Six motor speed controllers in a sealed tube lose up to 24 W together. Their holder must pass this heat to the tube's end cap, which water cools, and also carry one end of a tray. Origin: the tray's underside, on the centre line, at the middle of the controllers. Sizes in mm; y toward the cap.

- Controllers: 6 x 32 x 17, the four 17 long edges rounded to 2.5, all leads at the end away from the cap. Each must lift out by itself once the tray is off.
- A soft pad, 1.5 thick, on each is to be squeezed to 1.2 by the tray.
- Tray: M3 screws at x ±32.2, y ±11.
- Cap: its rim faces the holder at y 39.5, with M3 threads at x ±42.6, 9 below the tray.
- Tube: bore 100, axis 2 above the origin.
- A plug holder hangs underneath on M3 screws at x ±32.2, y 11. Keep within 25 below the tray.
- 40 a year.

Heat has to cross from six thin boxes to one cap, so the holder is one piece of 6061 without joints.

The block is 72 x 37 x 21 mm. Six slots, 6.4 mm wide and 10 mm apart, take the controllers in heat paste, with 3.6 mm of metal between them. They are 18.2 mm deep: 17 for the controller and 1.2 for the squeezed pad. Sills 2 mm high at both ends keep each controller in place lengthwise, while the leads pass over them.

Two legs, 34 mm long, reach the cap's rim, and long M3 screws run through them. Each has about 229 mm² of section, so together they add 0.034 / (167 x 2 x 0.000229) = 0.44 K per watt, or 11 K at 24 W. Their lower outer corners are stepped to clear the tube's bore. Slot ends and inner corners have a 3.2 mm radius for a 6 mm cutter.

The part in FreeCAD (millimetres):

```python
"""Controller rack. Heat sink for the six speed controllers, which lie in heat paste and lift out under the tray, and the tray's foot. Its legs are bolted with heat paste on the rear cap, which the water cools: about 1 K a watt."""

import FreeCAD as App
import Part
from FreeCAD import Vector

SIDES = (1, -1)  # port, starboard
CLEAR = {2.5: 2.9, 3: 3.4, 4: 4.5, 5: 5.5}  # ISO 273 clearance holes
PITCH = {2: 0.4, 2.5: 0.45, 3: 0.5, 4: 0.7, 5: 0.8, 10: 1.5}
PLATE_T = 10
BULKHEAD_Y = 480
MAIN_BACK = BULKHEAD_Y - PLATE_T / 2
CAP_L = 30
RACK_Y, RACK_SIZE, RACK_THREAD, RACK_HOLES = 405.5, (72, 37, 21), 8, [(side * 32.2, y) for side in SIDES for y in (-11, 11)]
LEG_X, LEG_L, LEG_STEP, LEG_SCREW, LEG_R = (34, 46.5), 34, (43, 14), (42.6, -11), 3.2  # the step clears the tube's bore
ESC_SIZE, ESC_XS = (6, 32, 17), [side * x for x in (25, 15, 5) for side in SIDES]
ESC_PAD_GAP = 1.2
RACK_SILL = 2
COMB_THREAD = 7
TRAY_T = 2


def both_sides(half):
    """A symmetric outline from its +x half."""
    return [*half, *[(-x, y) for x, y in reversed(half)]]


def rod(at, along, d, length):
    """A round bar or bore from a point along a direction."""
    return Part.makeCylinder(d / 2, length, Vector(*at), Vector(*along))


def tapped(at, along, d, depth):
    """A blind thread with its tap drill's run-on."""
    return rod(at, along, d, depth).fuse(rod(at, along, d - PITCH[d], depth + 2 * PITCH[d]))


RACK_SLOT, RACK_POCKET_L = (ESC_SIZE[0] + 0.4, ESC_SIZE[2] + ESC_PAD_GAP), ESC_SIZE[1] + 0.8
COMB_SCREWS = [at for at in RACK_HOLES if at[1] > 0]
LEG_END = MAIN_BACK - CAP_L - RACK_Y
LEG_HOLES = [((side * LEG_SCREW[0], LEG_END, LEG_SCREW[1] + TRAY_T), (0, -1, 0), CLEAR[3], LEG_L) for side in SIDES]


def rack_body():
    """The rack's outline at full height, with the legs' inner corners rounded."""
    (inside, outside), half, reach = LEG_X, RACK_SIZE[0] / 2, RACK_SIZE[1] / 2
    corners = both_sides([(half, -reach), (half, LEG_END - LEG_L), (outside, LEG_END - LEG_L), (outside, LEG_END), (inside, LEG_END), (inside, reach)])
    points = [Vector(x, y, -RACK_SIZE[2]) for x, y in corners]
    body = Part.Face(Part.makePolygon(points + points[:1])).extrude(Vector(0, 0, RACK_SIZE[2]))
    rounded = [Vector(side * x, y, -RACK_SIZE[2] / 2) for side in SIDES for x, y in ((half, LEG_END - LEG_L), (inside, reach))]
    edges = [e for e in body.Edges if any(e.CenterOfMass.distanceToPoint(p) < 0.01 for p in rounded)]
    return body.makeFillet(LEG_R, edges)


def pocket(x):
    """A round-ended pocket below the slot's sill."""
    r, z = RACK_SLOT[0] / 2, -RACK_SLOT[1]
    y = RACK_POCKET_L / 2 - r
    outline = Part.Wire([
        Part.LineSegment(Vector(x + r, -y, z), Vector(x + r, y, z)).toShape(),
        Part.Arc(Vector(x + r, y, z), Vector(x, y + r, z), Vector(x - r, y, z)).toShape(),
        Part.LineSegment(Vector(x - r, y, z), Vector(x - r, -y, z)).toShape(),
        Part.Arc(Vector(x - r, -y, z), Vector(x, -y - r, z), Vector(x + r, -y, z)).toShape(),
    ])
    return Part.Face(outline).extrude(Vector(0, 0, RACK_SILL))


step_x, step_z = LEG_STEP
rack = rack_body()
slot_h = RACK_SLOT[1] - RACK_SILL
for x in ESC_XS:
    rack = rack.cut(Part.makeBox(RACK_SLOT[0], RACK_SIZE[1], slot_h, Vector(x - RACK_SLOT[0] / 2, -RACK_SIZE[1] / 2, -slot_h)))
    rack = rack.cut(pocket(x))
step_w = 2 * (LEG_X[1] - step_x)
for side in SIDES:
    rack = rack.cut(Part.makeBox(step_w, LEG_L, RACK_SIZE[2], Vector(side * LEG_X[1] - step_w / 2, LEG_END - LEG_L, -step_z - RACK_SIZE[2])))
for at in RACK_HOLES:
    rack = rack.cut(tapped((*at, 0), (0, 0, -1), 3, RACK_THREAD))
for at in COMB_SCREWS:
    rack = rack.cut(tapped((*at, -RACK_SIZE[2]), (0, 0, 1), 3, COMB_THREAD))
for hole in LEG_HOLES:
    rack = rack.cut(rod(*hole))

result = rack.removeSplitter()
Part.show(result)
```
